A folding lift ends in a lower platform. Hinged links keep it level, an air cylinder pulls it up, and a gripper frame hangs below it.

Datum: centre of the platform.
- On top, one hinge yoke at each of the four sides, with a foot of 177 x 32 mm. Its middle is 130 mm out and 5.7 mm along the side, the same way round on all four. Each has two M8 screws 44 mm apart and two 6 mm dowels 96 mm apart.
- On top, the cylinder's rod block: four M8 screws on 88 x 46 mm.
- Below, the gripper's 8 mm hub plate: four M10 x 25 screws on a 100 mm square, and two 6 mm dowels at (±70, 0).
- The M8 screws reach 18 mm in. All dowels are fixed here.
- The cylinder pulls with up to 1,540 N.
- It moves on every cycle, so it should be light. Build rate: six a year.

The yokes' feet end 146 mm from the centre, which makes the plate 300 mm square. I mill it from 6061-T6 for low mass, about 5 kg.

The fasteners set the 20 mm thickness. M8 screws reach 18 mm in from above and M10 screws 17 mm from below, and neither may come out on the far side. All threads run right through, so none needs a depth setting.

The lift force hardly bends the plate, because the hub's screws lie close round the rod block's. The widest step is 27 mm, so 1,540 N gives 770 x 27 = 21 N m, about 1 MPa.

The links keep the gripper level only if the yokes stand true, so each is doweled as well as screwed. The ten dowel holes are 5.98 mm, a press fit, with a small lead-in on the top face.

The model, in CadQuery:

```python
"""Bottom plate. z = 0 is the face that carries the pivot yokes."""

import cadquery as cq

SIDES = (1, -1)
LEAD_IN = 0.5
DOWEL_PRESS = 5.98
LIFT_PLATE = 300
BOTTOM_T = 20
PLATE_R = 3
PIVOT_R = 130
ARM_T = 10
BUSH_FLANGE_T = 1
END_PLAY = 0.4
LEAF_SHIFT = (ARM_T + BUSH_FLANGE_T + END_PLAY) / 2
YOKE_SCREW_U, YOKE_DOWEL_U = 22, 48
ROD_BLOCK_SCREWS = (88, 46)
HUB_SCREWS = 100
HUB_DOWEL_X = 70


def grid(a, b):
    return [(i * a / 2, j * b / 2) for i in SIDES for j in SIDES]


def quarter_turns(spots):
    return [p for x, y in spots for p in ((x, y), (-y, x), (-x, -y), (y, -x))]


YOKE_SCREW_SPOTS = quarter_turns([(PIVOT_R, LEAF_SHIFT + s * YOKE_SCREW_U) for s in SIDES])
YOKE_DOWEL_SPOTS = quarter_turns([(PIVOT_R, LEAF_SHIFT + s * YOKE_DOWEL_U) for s in SIDES])
ROD_BLOCK_SPOTS, HUB_SPOTS = grid(*ROD_BLOCK_SCREWS), grid(HUB_SCREWS, HUB_SCREWS)
HUB_DOWEL_SPOTS = [(s * HUB_DOWEL_X, 0) for s in SIDES]


plate = (
    cq.Workplane("XY")
    .rect(LIFT_PLATE, LIFT_PLATE)
    .extrude(-BOTTOM_T)
    .edges("|Z")
    .fillet(PLATE_R)
    .pushPoints(YOKE_SCREW_SPOTS + ROD_BLOCK_SPOTS)
    .hole(8)
    .pushPoints(HUB_SPOTS)
    .hole(10)
    .pushPoints(YOKE_DOWEL_SPOTS + HUB_DOWEL_SPOTS)
    .cskHole(DOWEL_PRESS, DOWEL_PRESS + 2 * LEAD_IN, 90)
)

result = plate
```
